The avionics of a farm drone sit in an open tray at its nose. We need the lid, which also carries the front radar and a camera bar. Datum: the middle of the tray's rear edge, at rim height; x right, y forward, z up.

- Tray rim: corners at (±70, 0), (±150, 118), (±132, 223) and (±78, 288), rounded 28, 50, 50 and 28 mm. A foam seal lies on it, 1.36 mm thick when properly squeezed.
- Screws come up through the tray at (±128, 76) and (±111, 256).
- Radar: 0.55 kg, foot 68 mm across, widening to 112 mm from 38 mm up, centred at (0, 198) on a level seat. It has M4 threads 24 mm ahead of and behind its centre, and a lead at x = 19 inside a sealing ring.
- Camera bar: 110 mm wide at its foot and 108 mm at its top, its top at z = 24, looking out of the front; screwed from below at (±40, 256).
- A frame beam stands 7 mm behind the rim.
- Sun, rain, washing; 20,000 a year.

Sunlight and rain choose the material: ASA keeps its strength and colour outdoors without paint. Moulded with a 2.2 mm wall, the lid takes its fixings in the same shot.

The seal works only if it is squeezed evenly. The rim has a small outward lip over the foam, and at each of the four screws a pad stands 1.36 mm proud. The pads meet the tray and set the squeeze, however hard the screws are driven.

The radar stands on a level deck 41 mm above the datum, held by two screws from inside. Its lead goes through a 14 mm hole within the sealing ring. The two screw holes lie outside that ring, and water that creeps under the foot would run in past plain screws. So each screw has an M4 bonded seal washer under its head. The washer is 1 mm thick, and an M4 x 10 screw still reaches 6.8 mm into the radar. Behind the radar a rounded hump rises another 40 mm.

At the front a notch with slightly leaning sides takes the camera bar, which is bedded in sealant. Two bosses hang from the deck for its screws. The notch's sides and top each stand 0.5 mm back from the bar: a notch exactly as large as the bar would leave no room for the sealant or for the moulding's tolerance.

The mould is filled through a tab at the rear edge. It reaches 4 mm back, clear of both seal and beam, so the gate's scar can't cause a leak.

The part in FreeCAD (millimetres):

```python
"""Nose cover, in the drone's coordinates: the brief's datum lies at (0, 202, 525)."""

import math
import FreeCAD as App
import Part
from FreeCAD import Vector


def tan(degrees):
    return math.tan(math.radians(degrees))


def polar(radius, degrees):
    return radius * math.cos(math.radians(degrees)), radius * math.sin(math.radians(degrees))


def ring_of(radius, count, start=0):
    return [polar(radius, start + 360 * k / count) for k in range(count)]


def rect(x0, x1, y0, y1, radius=0):
    return [(x0, y0, radius), (x1, y0, radius), (x1, y1, radius), (x0, y1, radius)]


def both_sides(half):
    """The corners of a symmetric outline from its right half."""
    return [*half, *((-x, *rest) for x, *rest in reversed(half))]


BOTH = (1, -1)
DRAFT = 1.5
ROOT_R = 1.2
FOAM_SET = 1.36
BEAM_H = 36
BEAM_Z = 543
BEAM_BOTTOM = BEAM_Z - BEAM_H / 2
RADAR_LEAD = 19
RADAR_SCREWS = ring_of(24, 2, 90)
NOSE_PLAN = both_sides([(70, 202, 28), (150, 320, 50), (132, 425, 50), (78, 490, 28)])
NOSE_DECK = 566
NOSE_HUMP = 606
NOSE_WALL = 2.2
NOSE_EARS = [(side * x, y) for x, y in ((128, 278), (111, 458)) for side in BOTH]
FRONT_RADAR_Y = 400
VISION_HALF = 54
VISION_TOP = 549
VISION_SCREWS = [(-40, 458), (40, 458)]
VISION_GAP = 0.5  # round the camera bar, for sealant and the moulding's tolerance
NOSE_LIP = 2


def corners_of(points):
    """For each (x, y[, radius]): its place, the ways to its two neighbours, and its radius."""
    spots = [Vector(p[0], p[1], 0) for p in points]
    return [(c, (spots[k - 1] - c).normalize(), (spots[(k + 1) % len(spots)] - c).normalize(), p[2] if len(p) > 2 else 0)
            for k, (c, p) in enumerate(zip(spots, points))]


def sketch(points, z=0):
    """A polygon with rounded corners."""
    up = Vector(0, 0, z)
    rounds = []
    for c, back, on, radius in corners_of(points):
        half = math.acos(max(-1, back.dot(on))) / 2
        reach = radius / math.tan(half)
        middle = c + (back + on).normalize() * (radius / math.sin(half) - radius) + up if radius else None
        rounds.append((c + back * reach + up, middle, c + on * reach + up))
    edges = []
    for k, (start, middle, end) in enumerate(rounds):
        edges.append(Part.LineSegment(rounds[k - 1][2], start).toShape())
        if middle is not None:
            edges.append(Part.Arc(start, middle, end).toShape())
    return Part.Wire(edges)


def inset(points, amount):
    """The same polygon with every side moved inward."""
    turn = math.copysign(1, sum(a[0] * b[1] - a[1] * b[0] for a, b in zip(points, [*points[1:], points[0]])))
    moved = []
    for c, back, on, radius in corners_of(points):
        sine = on.cross(back).z * turn
        spot = c + (back + on) * (amount / sine)
        moved.append((spot.x, spot.y, radius and max(radius - math.copysign(1, sine) * amount, 0.3)))
    return moved


def drafted(points, z0, z1, draft=DRAFT):
    """Extrudes an outline from z0, narrowing toward z1."""
    far = inset(points, abs(z1 - z0) * tan(draft))
    return Part.makeLoft([sketch(points, z0), sketch(far, z1)], True, True)


def boss(d, z0, z1, spots, draft=DRAFT):
    """Round bosses, d across at z0 and narrowing toward z1."""
    tip = d / 2 - abs(z1 - z0) * tan(draft)
    (low, r_low), (high, r_high) = sorted([(z0, d / 2), (z1, tip)])
    return [Part.makeCone(r_low, r_high, high - low, Vector(x, y, low)) for x, y in spots]


def core(d, z0, z1, spots):
    """Round holes, d across."""
    return [Part.makeCylinder(d / 2, z1 - z0, Vector(x, y, z0)) for x, y in spots]


TAPPING_PILOT = 2.3


def pilots(z0, z1, spots):
    """Moulded holes for tapping screws, from their mouth at z0."""
    return boss(TAPPING_PILOT + 0.1, z0, z1, spots, 0.7)


def edges_at(shape, z):
    """The level edges at height z."""
    return [e for e in shape.Edges if all(abs(v.Z - z) < 1e-3 for v in e.Vertexes)]


def root_edges(shape, z, part):
    """The level edges at height z where part meets the rest of the shape."""
    return [e for e in edges_at(shape, z) if e.distToShape(part)[0] < 0.01]


NOSE_RIM = BEAM_BOTTOM + FOAM_SET
NOSE_CREASE_R = 4
NOSE_TAB_HALF, NOSE_TAB_Y = 15, 198  # the cover's gate lies on this tab, clear of the gasket


def nose_lid(wall):
    hump = both_sides([(42, 230, 18), (72, 315, 30), (44, 352, 18)])
    levels = ((NOSE_RIM, wall), (VISION_TOP + 3 - 0.5 * wall, 4 + wall), (NOSE_DECK - wall, 22 + 0.35 * wall))
    lid = Part.makeLoft([sketch(inset(NOSE_PLAN, step), z) for z, step in levels], True, True)
    for z, step in levels[1:]:
        lid = lid.makeFillet(NOSE_CREASE_R - wall, edges_at(lid, z))
    dome = drafted(inset(hump, 0.75 * wall), NOSE_DECK - wall, NOSE_HUMP - wall, draft=15)
    lid = lid.fuse(dome).removeSplitter()
    lid = lid.makeFillet(ROOT_R + wall, root_edges(lid, NOSE_DECK - wall, dome))
    return lid.makeFillet(6 - wall, edges_at(lid, NOSE_HUMP - wall))


VISION_NOTCH = inset(both_sides([(VISION_HALF + 1, NOSE_RIM), (VISION_HALF, VISION_TOP, 4)]), -VISION_GAP)

radar = [(x, FRONT_RADAR_Y + y) for x, y in RADAR_SCREWS]

lid = nose_lid(0)
lip = drafted(inset(NOSE_PLAN, -NOSE_LIP), NOSE_RIM, NOSE_RIM + 2.5, draft=3)
cover = lid.fuse(lip).removeSplitter()
cover = cover.makeFillet(ROOT_R, root_edges(cover, NOSE_RIM + 2.5, lid))

tab = drafted(rect(-NOSE_TAB_HALF, NOSE_TAB_HALF, NOSE_TAB_Y, NOSE_TAB_Y + 6, 1.5), NOSE_RIM, NOSE_RIM + 2.5)
cover = cover.fuse(tab).removeSplitter()
cover = cover.fuse(boss(13, NOSE_RIM, NOSE_RIM + 2.5, NOSE_EARS, draft=3)).removeSplitter()
for end in (BEAM_BOTTOM, BEAM_BOTTOM + 9):
    cover = cover.fuse(boss(6.6, NOSE_RIM, end, NOSE_EARS)).removeSplitter()
cover = cover.cut(nose_lid(NOSE_WALL)).removeSplitter()

cover = cover.fuse(boss(7, NOSE_DECK - 1, VISION_TOP, VISION_SCREWS, draft=1)).removeSplitter()
cover = cover.cut(pilots(VISION_TOP, VISION_TOP + 13, VISION_SCREWS))
cover = cover.cut(pilots(BEAM_BOTTOM, BEAM_BOTTOM + 7.5, NOSE_EARS))

notch = Part.Face(sketch(VISION_NOTCH))
notch.rotate(Vector(0, 0, 0), Vector(1, 0, 0), 90)
notch.translate(Vector(0, 478, 0))
cover = cover.cut(notch.extrude(Vector(0, 22, 0)))

cover = cover.cut(core(4.5, NOSE_DECK - NOSE_WALL, NOSE_DECK, radar))  # sealed by bonded washers under the screws' heads
cover = cover.cut(core(14, NOSE_DECK - NOSE_WALL, NOSE_DECK, [(RADAR_LEAD, FRONT_RADAR_Y)]))

result = cover.removeSplitter()
Part.show(result)
```
